Turn the pad of a weight bench over and you see the cover's raw hem and its staples. We want a sheet that hides them and keeps dust out.

Datum: the middle of the pad's underside. The pad is 1,095 x 295 mm with 35 mm corners, and its lower edge is rounded at 9 mm. The hem's raw edge lies 26 mm in from the pad's outline all round. Six M8 screws enter the board from below at 0 and 350 mm to each side lengthwise, 100 mm to each side across; the board's holes are 10.5 mm. The pad rests on a steel frame through this sheet, so it must be thin and lie flat.

It carries no load except that squeeze. Nobody should see it from the side. 20,000 a year.

A non-woven fabric 0.5 mm thick is enough. It doesn't fray, so the edges need no hem of their own, and it adds next to nothing between board and frame.

The sheet is 1,077 x 277 mm with 26 mm corners, which is the pad's outline set in by 9 mm. It ends where the rounded lower edge begins, so it lies on the flat and stays out of sight from the side. From there it covers the hem's last 17 mm and its raw edge, with room for a row of staples.

Six 12 mm holes sit over the screw positions. They are 1.5 mm wider than the holes in the board, so a slightly shifted sheet doesn't get caught by a screw.

Outline and holes are all plain cuts in one flat piece, and a steel-rule die makes them together from the roll.

The part in CadQuery (millimetres):

```python
"""Backing cloth. The origin is in the middle of its lower face, 0.5 mm below the pad's underside."""

import cadquery as cq

PAD_SCREW_PITCH, PAD_SCREW_Y = 350, 100  # from screw to screw lengthwise; from the middle across
PAD_L, PAD_W, PAD_CORNER, PAD_EDGE = 1095, 295, 35, 9
BACKING_T = 0.5
BACKING_HOLE = 12
PAD_SCREW_X = (-PAD_SCREW_PITCH, 0, PAD_SCREW_PITCH)
PAD_SCREWS = [(x, y) for y in (-PAD_SCREW_Y, PAD_SCREW_Y) for x in PAD_SCREW_X]


def slab(inset, height):
    """The pad's outline, set in by inset."""
    return (
        cq.Workplane("XY")
        .rect(PAD_L - 2 * inset, PAD_W - 2 * inset)
        .extrude(height)
        .edges("|Z")
        .fillet(PAD_CORNER - inset)
    )


result = (
    slab(PAD_EDGE, BACKING_T)
    .faces(">Z")
    .workplane(origin=(0, 0, BACKING_T))
    .pushPoints(PAD_SCREWS)
    .hole(BACKING_HOLE)
)
```
